- Rigid filter panel of a pool robot, rinsed by the owner. Four lean by 6° on two holders.
- Datum: middle of the panel's foot, on the face toward the holder; y along the foot, z up the panel, in mm.
- Carries a polyester mesh, 238 × 95.2 × 0.3.
- Foot: stands in a groove 250.6 long and 4.8 wide.
- Holder: its ends are open between y ±122.2 at the foot and ±121.3 near the top. A ledge 5.3 deep lies 100.8 up; the holder's top is 103.3 up.
- Sprung clips press on the top edge, with Ø6.6 eyes at y ±75 to catch on.
- Flow: 4 m³/h outward, from the holder through the mesh. Allow for 4 of bow when clogged.
- No separate seal; no tools.
- Chlorinated water. 80,000 a year.

Moulding the frame onto the mesh saves glue and a second frame. Polypropylene stands chlorine and rinses clean.

The frame is 250 × 103.2 × 4.2 mm. Its borders hold the mesh by 4 mm all round, and a star of 4 mm ribs supports it between them. About 169 cm² stays open, so water crosses at only 0.07 m/s.

The flow pushes the panel off its holder, so the seal must survive some bow. A lip along the top lies 5 mm deep on the ledge, and a tongue at each side reaches 8 mm into the holder. Both lap by more than the 4 mm allowed. The foot is pushed against its groove.

Ribs 4 mm high on the outer face, along the top, the sides and the middle, limit the bow. Two pegs on the top edge snap into the clips' eyes.

The part in CadQuery (millimetres):

```python
"""Filter frame. Moulded on the mesh, with its star of ribs facing out (+Z) and two pegs on its top edge. The flow pushes it outward:
its foot then seals on its groove, and a lip and two tongues on its back lap the holder by more than a clogged panel bows.
The origin is the middle of the panel's back, 51.6 up the panel from the brief's datum; X runs along the foot and Y up the panel.
CHASSIS_Z (the groove's floor), HOLDER_Z, LEDGE_Z and TONGUE_Z are heights above the pool floor."""

import math
import cadquery as cq

SIDES = (1, -1)
DRAFT, FINE_DRAFT, WINDOW_DRAFT = 1, 0.6, 2
FAR = 600  # reach of cutters
PLAY = 0.3
CHASSIS_Z = 15
RIB = 2.2
FILTER_Y = 125
FILTER_LEAN = 6
HOLDER_Z = 32
LEDGE_Z, LEDGE = 115.5, 5  # a lip along each panel's top lies on this ledge of its holder
PANEL_HEIGHT, PANEL_THICK, PANEL_BORDER, PANEL_SIDE, PANEL_RIB, MESH, MESH_LAP, PEG_Y = 103.2, 4.2, 8, 10, 4, 0.3, 4, 75
MESH_SIZE, MESH_RADIUS = (2 * (FILTER_Y - PANEL_SIDE + MESH_LAP), PANEL_HEIGHT - 2 * (PANEL_BORDER - MESH_LAP)), 3
PANEL_RIM, PEG_WIDTH, PEG_HEIGHT = 4, 4.4, 2.7
TONGUE, TONGUE_DEPTH, TONGUE_Z, TONGUE_PLAY = 1.8, 8, (21.5, 109), 0.1  # a tongue behind each side of a panel enters its holder


def tan(angle):
    return math.tan(math.radians(angle))


def holder_end(z):
    """Half the length inside a filter holder at a height."""
    return FILTER_Y - 2.75 - (z - HOLDER_Z) * tan(0.7)


def on_panel(z):
    """How far a height lies above the middle of a panel, along its back."""
    return (z - CHASSIS_Z) * math.hypot(1, tan(FILTER_LEAN)) - PLAY - PANEL_HEIGHT / 2


def make_filter_mesh():
    return cq.Workplane().box(*MESH_SIZE, MESH, centered=(True, True, False)).edges("|Z").fillet(MESH_RADIUS)


length, height = 2 * FILTER_Y, PANEL_HEIGHT

# windows, drawn at the panel's face, where they are widest
window_length, window_height = length - 2 * PANEL_SIDE, height - 2 * PANEL_BORDER
slant = math.degrees(math.atan2(window_height, window_length))
flare = 2 * PANEL_THICK * tan(WINDOW_DRAFT)
star = cq.Sketch().rect(window_length + flare, window_height + flare)
for angle in (0, 90, slant, -slant):
    star = star.rect(FAR, PANEL_RIB - flare, angle=angle, mode="s")
windows = cq.Workplane(origin=(0, 0, PANEL_THICK)).placeSketch(star).extrude(-PANEL_THICK, taper=WINDOW_DRAFT)

outline = (
    cq.Sketch()
    .rect(length, height)
    .vertices()
    .fillet(1)
    .reset()
    .push([(side * PEG_Y, height / 2) for side in SIDES])
    .rect(PEG_WIDTH, 2 * PEG_HEIGHT)
    .reset()
    .clean()
)
frame = cq.Workplane().placeSketch(outline).extrude(PANEL_THICK, taper=DRAFT)

# rim that keeps a clogged panel flat on its holder
rim = (
    cq.Sketch()
    .push([(0, (height - PANEL_BORDER) / 2)])
    .rect(length - PANEL_BORDER + RIB, RIB)
    .reset()
    .push([(i * (length - PANEL_BORDER) / 2, PANEL_BORDER / 4) for i in (-1, 0, 1)])
    .rect(RIB, height - 1.5 * PANEL_BORDER)
    .reset()
    .clean()
)
frame = frame.union(cq.Workplane(origin=(0, 0, PANEL_THICK)).placeSketch(rim).extrude(PANEL_RIM, taper=DRAFT))

# lip; its underside lies level on the ledge
sections = []
for depth in (0, LEDGE):
    low, high = on_panel(LEDGE_Z) + depth * tan(FILTER_LEAN), height / 2 - depth * tan(DRAFT)
    section = cq.Workplane(origin=(0, (low + high) / 2, -depth)).rect(length - 2.4 - 2 * depth * tan(DRAFT), high - low)
    sections.append(section.val())
frame = frame.union(cq.Workplane(obj=cq.Solid.makeLoft(sections, True)))

# tongues
edge = [(holder_end(z) - TONGUE_PLAY, on_panel(z)) for z in TONGUE_Z]
tongue = (
    cq.Workplane()
    .polyline(edge + [(x - TONGUE, y) for x, y in edge[::-1]])
    .close()
    .extrude(-TONGUE_DEPTH, taper=FINE_DRAFT)
)
frame = frame.union(tongue).union(tongue.mirror("YZ"))

result = frame.cut(windows).cut(make_filter_mesh())
```
